Where a robot's removable chest cover meets its fixed flank, two ABS sheets, each 5 mm thick, stand edge to edge in one plane. A part behind the seam joins them, one on each side of the robot.

- The seam is straight and 0.8 mm wide. Distances above and below it are measured from the flank's edge.
- Two M4 x 10 screws go through the flank, 12 mm below the seam and 275 mm apart.
- Two more go through the cover, 9 mm above the seam, straight above the first two.
- All four come from outside, through 4.5 mm holes in the sheets, with nobody able to reach behind.
- The part stays on the flank when the cover, about 2 kg, comes off for service. That happens many times in the robot's life.
- The two sheets must stay flush along the seam.
- It works outdoors, where the sheets can reach 70 °C, and must fit either side. Four are needed a year.

Repeated service asks for threads in metal, and flush sheets ask for one flat face behind both. A plain strip of 4 mm aluminium 6061 gives both, laser-cut, tapped and anodised.

It is 310 mm long, so it passes the screws by 20 mm at one end and 15 mm at the other. It reaches 24 mm below the seam and 16 mm above it. The larger part lies on the flank, which holds it when the cover is off; the smaller part stands up behind the cover's edge and backs it.

The M4 threads go right through. With a pitch of 0.7 mm, 4 mm give more than five turns. An M4 x 10 screw passes 5 mm of sheet and the whole strip, and ends 1 mm beyond it. The corners are rounded to 5 mm. The strip is flat with through threads, so turned over it serves the other side.

The round 4.5 mm holes in the sheets are too tight for the sun. ABS grows by about 0.000067 of its length per degree more than aluminium: from 20 to 70 °C that is 275 x 50 x 0.000067 = 0.9 mm between the screws. They give 0.25 mm at each end, 0.5 mm in all, so 0.4 mm is missing and the sheets can bow out of flush. Before the sheets are cut, the designers of the flank and the cover must therefore make the four holes slots, 4.5 mm wide and 5.5 mm long along the seam, which give 1.5 mm. The strip's threads stay where they are, midway along the slots, and the screws' 7.6 mm heads still cover them. The screws are tightened only lightly, so that the sheets can slide under the heads; a locking patch on the thread keeps them from working loose. The patch wears with use, so the cover's screws are replaced every fifth time it comes off.

The part in CadQuery (millimetres):

```python
"""Lap strip."""

import cadquery as cq

lap_t = 4
lap_screw_y = (-375, -650)


def make_lap_strip():
    """x = 0 is half-way through the strip and z = 0 is the flank's edge; y runs up along the seam, from a zero 355 beyond the strip's upper end."""
    strip = (
        cq.Workplane("YZ")
        .center(-510, -4)
        .rect(310, 40)
        .extrude(lap_t / 2, both=True)
        .edges("|X")
        .fillet(5)
    )
    # Metric threads
    tapped = (
        cq.Workplane("YZ")
        .pushPoints([(y, z) for z in (-12, 9) for y in lap_screw_y])
        .circle(4 / 2)
        .extrude(lap_t, both=True)
    )
    return strip.cut(tapped)


result = make_lap_strip()
```
